A skateboard's steering arm rocks on rubbery bushings round this pin, and a nut on its end sets their squeeze. Heights are from the underside of the pin's head.

- From 0 to 16.5 mm it sits in a 9.55 mm hole in an aluminium tower. It must not turn when the nut is tightened.
- The head has a space 15.5 mm across and 6 mm deep.
- Above the tower it passes through washers with 10 mm holes and bushings with 9.7 mm bores.
- A thin 3/8-24 UNF locknut, 6.8 mm high, seats at 47 mm and must run down at least three more turns. The pin must pass right through it, by 1 mm at most.
- Bending at the 16.5 mm level reaches 92.6 N·m with a rider's weight on one wheel.
- Rain and grit; as light as the strength allows.
- Yearly need: 200,000.

Bending settles the material. On a 9.525 mm shank with a 4.5 mm bore, 92,600 / 80.6 mm³ gives 1,150 MPa, so the pin is 42CrMo4 hardened to about 40 HRC, which yields near 1,150. That leaves no margin, and the thread's thinner root is bent too, so the pin must be tested. The bore takes away only 5 % of the bending strength and saves 7 g.

At this volume the pin is cold headed, its thread is rolled, and it is drilled, hardened and zinc plated. Within four hours of plating it is baked at about 200 °C for at least 8 hours, because at 40 HRC hydrogen from the plating bath can make a loaded pin snap. The head is 13.5 mm across and 4 mm high, with a 0.4 mm radius beneath it. The first 11 mm of the shank is a 9.63 mm band, on which straight splines are rolled to bite into the hole and stop rotation.

The length is 54 mm, so the tip stands 0.2 mm out of the nut. Thread covers the last 13 mm, which leaves 6 mm below the nut's first position. A 0.7 mm chamfer starts the nut.

The part in OpenSCAD (millimetres):

```openscad
// Kingpin.

$fn = 96;

IN = 25.4;
SMALL_R = 0.8;
KINGPIN_HOLE = 9.55;
LEAD_IN = 0.5;
KINGPIN_D = 3 / 8 * IN;
KINGPIN_L = 54;
KINGPIN_BORE = 4.5;
TIP_CHAMFER = 0.7;
HEAD_D = 13.5;
HEAD_H = 4;
HEAD_R = 0.4;
SPLINE_D = KINGPIN_HOLE + 0.08;
SPLINE_L = 11;

eps = 0.01;

// points of an arc about c, from angle a0 to a1
function arc(c, r, a0, a1, n = $fn / 4) =
    [for (i = [0 : n]) let (a = a0 + (a1 - a0) * i / n) c + r * [cos(a), sin(a)]];

// head, splined band, shank and threaded tip
module pin() {
    r = KINGPIN_D / 2;
    rotate_extrude()
        polygon(concat(
            [[0, -HEAD_H]],
            // head: bottom rim, then top rim and the corner under the splined band
            arc([HEAD_D / 2 - SMALL_R, -HEAD_H + SMALL_R], SMALL_R, -90, 0),
            arc([HEAD_D / 2 - HEAD_R, -HEAD_R], HEAD_R, 0, 90),
            arc([SPLINE_D / 2 + HEAD_R, HEAD_R], HEAD_R, 270, 180),
            [
                [SPLINE_D / 2, SPLINE_L],
                [r, SPLINE_L + LEAD_IN],
                [r, KINGPIN_L - TIP_CHAMFER],
                [r - TIP_CHAMFER, KINGPIN_L],
                [0, KINGPIN_L]
            ]
        ));
}

difference() {
    pin();
    translate([0, 0, -HEAD_H - eps])
        cylinder(d = KINGPIN_BORE, h = HEAD_H + KINGPIN_L + 2 * eps);
}
```
